- Carries the last three planets of a small gearbox and turns the crank that beats two wings.
- Measure from the gear axis and the front face of the carrier's disc, forward toward the crank.
- Planets: 2.4 mm wide, on a 1.62 mm radius, starting 0.85 mm behind the datum. Bores are 1.06 mm, with a 0.25 mm countersink on one face and a 1.6 mm recess, 0.15 deep, on the other. From the recess's floor a lead-in, 0.04 mm wide all round, narrows to the bore over a further 0.15 mm. They may be fitted either way round.
- Another rotating disc stands 3.3 mm behind the datum; the ring's tooth tips leave 5.17 mm diameter.
- Bearing: 2.09 mm bore, from 0.05 to 3.25 mm forward.
- Crank: 1.8 mm thick, from 3.35 mm forward. Its 2 mm bore has three flats 0.75 mm from the axis, 0.05 mm tight; the middle one faces 45 degrees from one planet.
- 15 mN m peak, 17.5 turns a second, greased.
- Quantity: 20,000 a year.

The planet pins decide this part. Each takes 15/(1.62 x 3) = 3.1 N at 17.5 Hz, cantilevered from the disc. They are 1.0 mm thick with a 0.4 mm root fillet, so plain bending where the fillet ends is 3.1 x 0.85/0.098 = 27 MPa, or an estimated 36 with the notch effect. The fillet lies inside the planet's countersink, or its recess and the lead-in there, so either way round fits. It runs out at the rim, because the disc stops at 4.8 mm to clear the ring.

Acetal suits a greased shaft, and one moulding makes disc, pins and shaft together. The shaft is 2 mm. Counting only the 1.5 mm core inside its flats, shear is 16 x 15/(π x 1.5³) = 23 MPa. Its last 1.8 mm carries the three flats, with a 0.1 mm lead-in for pressing on the crank. A flat on the disc's rim keeps the gate mark out of the way.

The model, in build123d:

```python
"""Output carrier. Z = 0 is the disc's front face, and Z points backward, away from the crank."""

from build123d import *

WALL = 0.8
KEY_LEAD_IN = 0.1
END_PLAY = 0.1
LEAD_IN = 0.15
GATE_ROOM = 0.5  # beside the gate mark of a piece that turns
MODULE, SUN_TEETH, PLANET_TEETH, PLANETS = 0.12, 9, 18, 3
ORBIT_R = MODULE * (SUN_TEETH + PLANET_TEETH) / 2
OUTPUT_W = 2.4
CARRIER_D = 4.8
GEAR_GAP = 0.05
OUTPUT_PIN_D = 1
OUTPUT_PIN_FILLET = 0.4
OUTPUT_X = 6.85  # from the crankshaft's middle back to the disc's front face
OUTPUT_D, KEY_FLAT = 2, 0.75
THROW_ANGLE = 90
CRANK_T = 1.8
WEB_T = 1.4
LINK_T = 0.8
LINK_X = WEB_T / 2 + END_PLAY
ROCKER_X = LINK_X + LINK_T + END_PLAY
FROM_BASE = (Align.CENTER, Align.CENTER, Align.MIN)
FROM_TOP = (Align.CENTER, Align.CENTER, Align.MAX)
FROM_LEFT = (Align.MIN, Align.CENTER)


def span(x0, x1, width, y=0):
    """A rectangle from x0 to x1."""
    with BuildSketch(mode=Mode.PRIVATE) as shape:
        with Locations((x0, y)):
            Rectangle(x1 - x0, width, align=FROM_LEFT)
    return shape.sketch


def flatted(diameter, flat, turn=0):
    """A round with one flat, which lies toward the angle turn."""
    with BuildSketch(mode=Mode.PRIVATE) as shape:
        Circle(diameter / 2)
        add(span(flat, diameter, diameter), rotation=turn, mode=Mode.SUBTRACT)
    return shape.sketch


def keyed(diameter, turn=0, press=0):
    """A round with three flats, which fits one way only; the middle flat lies toward the angle turn."""
    with BuildSketch(mode=Mode.PRIVATE) as shape:
        Circle((diameter - press) / 2)
        for angle in -90, 0, 90:
            add(span(KEY_FLAT - press / 2, diameter, diameter), rotation=turn + angle, mode=Mode.SUBTRACT)
    return shape.sketch


CRANK_ANGLE = 90 - THROW_ANGLE / 2


def carrier_outline():
    return flatted(CARRIER_D, CARRIER_D / 2 - GATE_ROOM, 180)


def carrier_disc(planet_width, pin_d):
    with BuildPart(mode=Mode.PRIVATE) as disc:
        extrude(carrier_outline(), amount=WALL)
        with PolarLocations(ORBIT_R, PLANETS):
            Cylinder(pin_d / 2, WALL + planet_width, align=FROM_BASE)
        chamfer(disc.edges().group_by(Axis.Z)[-1], LEAD_IN)
    return disc.part


with BuildPart() as carrier:
    add(carrier_disc(OUTPUT_W, OUTPUT_PIN_D))
    Cylinder(CARRIER_D / 2 + OUTPUT_PIN_FILLET, WALL, align=FROM_BASE)
    fillet(carrier.edges().filter_by(GeomType.CIRCLE).filter_by_position(Axis.Z, WALL / 2, WALL + GEAR_GAP).group_by(SortBy.RADIUS)[0], OUTPUT_PIN_FILLET)
    extrude(carrier_outline(), amount=WALL + OUTPUT_W, mode=Mode.INTERSECT)  # the pins' fillets run out at the rim
    Cylinder(OUTPUT_D / 2, OUTPUT_X - ROCKER_X - CRANK_T, align=FROM_TOP)
    extrude(keyed(OUTPUT_D, CRANK_ANGLE), amount=ROCKER_X - OUTPUT_X)
    chamfer(carrier.edges().group_by(Axis.Z)[0], KEY_LEAD_IN)

result = carrier.part
```
